The power switch of a toy drone lies on a circuit board under the roof; this is what the user presses.

- Switch: its plunger's top is the datum. It needs 3 N, moves 0.25 mm and springs back.
- Roof: 0.85 mm thick, its outer face 5.5 mm above the datum at the switch's axis, falling toward the tail at 10.5°.
- Opening in the roof, centred on that axis: a rounded slot 9.4 mm across the craft and 5.4 along it.
- It should be easy to find with a fingertip but not stand out enough to be knocked on in a crash.
- It must not fall out, and is put in from inside, with the roof lying upside down, before the board.

We need 200,000 a year.

At 3 N strength is no issue; what counts is a neat fit and a good surface, so it is ABS, injection moulded.

The key is a rounded slot 9 × 5 mm, 0.2 mm clear of the opening all round. Its top slopes at 10.5 degrees like the roof and stands about 0.3 mm proud. The switch's 0.25 mm of travel brings it almost flush, so a fingertip can press it fully. A flat blow on the roof could still work the switch; that is to be tested.

A flange 1 mm thick reaches 0.9 mm beyond the key and keeps it from falling out. It slopes too, and lies about 0.4 mm under the roof, so the button rests on the switch and never jams against the roof.

That holds only the right way round. Turned end for end, the key enters the opening too, but the flange then slopes against the roof and would have to bite 0.8 mm into it, so the key sits crooked and may hold the switch down. So the flange's underside, which faces the fitter, has a raised arrow, 0.2 mm high, that points to the nose.

From the flange a stem 1.8 mm across at its tip goes down to the plunger. It lets the key stay thin instead of filling the whole depth with plastic.

The stem has draft, and so have the key's sides and the flange's rim, which could scuff as they leave the mould if they were upright. Their 1° takes only about 0.05 mm off each side of the key at its top, where the gap grows to 0.25 mm.

CAD program (FreeCAD, mm):

```python
"""Power button. The z axis is the switch's axis and +y points to the tail. The plunger's top, the brief's datum, is at z = 32."""

from math import radians, tan

import FreeCAD as App
import Part
from FreeCAD import Vector

ROUND_DRAFT = 1.3
BUTTON_W = 9
BUTTON_L = 5
BUTTON_TOP_Z = 37.8
BUTTON_SLOPE = 10.5
BUTTON_FLANGE = 1.6  # below the button's top, which leaves 0.4 under the roof
BUTTON_DRAFT = 1  # sides of the key, rim of the flange and the arrow
ARROW_H = 0.2
BOARD_T = 0.8
FLIGHT_Z = 29.3
SWITCH_H = 1.9


def lean(height, draft):
    """What the draft amounts to over a height."""
    return height * tan(radians(draft))


def post(d, z0, z1, draft=ROUND_DRAFT):
    """A round boss that is d across at its free end z0 and grows by the draft toward its root z1."""
    height = z1 - z0
    return Part.makeCone(d / 2, d / 2 + lean(height, draft), height, Vector(0, 0, z0))


def button_block(z, height, grow=0):
    """The button's outline, grown all round, as a block that narrows upward from z by the draft."""
    x = (BUTTON_W - BUTTON_L) / 2
    r0 = BUTTON_L / 2 + grow
    r1 = r0 - lean(height, BUTTON_DRAFT)
    section = Part.makePolygon([
        Vector(-x, -r0, z),
        Vector(-x, r0, z),
        Vector(-x, r1, z + height),
        Vector(-x, -r1, z + height),
        Vector(-x, -r0, z),
    ])
    middle = Part.Face(section).extrude(Vector(2 * x, 0, 0))
    end = Part.makeCone(r0, r1, height, Vector(x, 0, z), Vector(0, 0, 1), 180)
    end.rotate(Vector(x, 0, z), Vector(0, 0, 1), -90)
    other_end = end.rotated(Vector(0, 0, 0), Vector(0, 0, 1), 180)
    return middle.multiFuse([end, other_end]).removeSplitter()


top = App.Placement(Vector(0, 0, BUTTON_TOP_Z), App.Rotation(Vector(1, 0, 0), -BUTTON_SLOPE))


def below_top(depth):
    """The space that lies more than depth below the sloping top."""
    box = Part.makeBox(40, 40, 20, Vector(-20, -20, -20 - depth))
    return box.transformed(top.toMatrix())


flange_z, switch_z = BUTTON_TOP_Z - BUTTON_FLANGE, FLIGHT_Z + BOARD_T + SWITCH_H

flange = button_block(flange_z - 2, 5, 0.9).common(below_top(BUTTON_FLANGE))
# inside the flange, so that the key has its full size at its foot
key = button_block(flange_z - 1, 7).common(below_top(0))
button = flange.fuse(key).cut(below_top(BUTTON_FLANGE + 1))

# the arrow under the flange, which points to the nose
arrow_outline = Part.makePolygon([
    Vector(2.8, -2, flange_z),
    Vector(3.9, 1.4, flange_z),
    Vector(1.7, 1.4, flange_z),
    Vector(2.8, -2, flange_z),
])
arrow_end = Part.Face(arrow_outline).makeOffset2D(-lean(3, BUTTON_DRAFT), 2).Wires[0]
arrow_end.translate(Vector(0, 0, -3))
arrow = Part.makeLoft([arrow_outline, arrow_end], True)
arrow = arrow.cut(below_top(BUTTON_FLANGE + 1 + ARROW_H))

presser = post(1.8, switch_z, BUTTON_TOP_Z - 1)  # presses the switch

result = button.fuse(arrow).fuse(presser).removeSplitter()
Part.show(result)
```
